In a gas regulator, a slit PTFE ring has to be squeezed onto the 4 mm tail of a moving poppet to stop it chattering, and this piece does the squeezing. It stands on the flat floor of a well 8 mm across, which is the datum; the ring's outside tapers at 20 degrees to the axis, from 5 mm at 1.5 mm up to 6.6 mm at 3.7 mm, then runs straight to 7 mm, where a spring presses down on it with 22 N. The tail must be able to reach the floor, the gas inlet opens into the well from 8 mm upwards, the gas is up to 100 bar and may be oxygen, and 1,500 are needed yearly.

A matching cone turns the spring's 22 N into a radial grip, so this is a small conical cup without a floor. Gas surrounds it at equal pressure and the forces are small, so thin walls will do. I turn it from 316L, which is usual in oxygen but can burn in it at 100 bar, above all where it is thin, if oil or a chip sets it alight. I electropolish it so that the PTFE can slide and settle in the cone, then clean it for oxygen and bag it.

Outside it is 7.95 mm, a sliding fit in the well, with a 0.7 mm chamfer that clears the corner at the floor. The cone follows the ring's 20 degrees and opens to 6.8 mm, 0.1 mm clear of the ring's straight part on each side. The wall there is still 0.57 mm.

The lower bore is 4.5 mm, so the tail passes with 0.25 mm all round and can touch the floor. The height of 7.5 mm covers the whole ring and ends 0.5 mm below the gas inlet.

CAD program (CadQuery, mm):

```python
"""Sleeve."""

from math import radians, tan
import cadquery as cq

PLAY = 0.05
WELL_D = 8
SLEEVE_H, SLEEVE_MOUTH, SLEEVE_BORE, WEDGE_ANGLE = 7.5, 6.8, 4.5, 20
DAMPER_END_D = 5
DAMPER_Z = 1.5


def wedge(d):
    """Where the cone of sleeve and damper has the diameter d, from the sleeve's foot."""
    return d / 2, DAMPER_Z + (d - DAMPER_END_D) / 2 / tan(radians(WEDGE_ANGLE))


bore = (
    cq.Workplane("XZ")
    .polyline([
        (0, 0),
        (SLEEVE_BORE / 2, 0),
        wedge(SLEEVE_BORE),
        wedge(SLEEVE_MOUTH),
        (SLEEVE_MOUTH / 2, SLEEVE_H),
        (0, SLEEVE_H),
    ])
    .close()
    .revolve(360, (0, 0, 0), (0, 1, 0))
)

sleeve = (
    cq.Workplane("XY")
    .circle((WELL_D - PLAY) / 2)
    .extrude(SLEEVE_H)
    .faces("<Z")
    .chamfer(0.7)
    .cut(bore)
)

result = sleeve
```
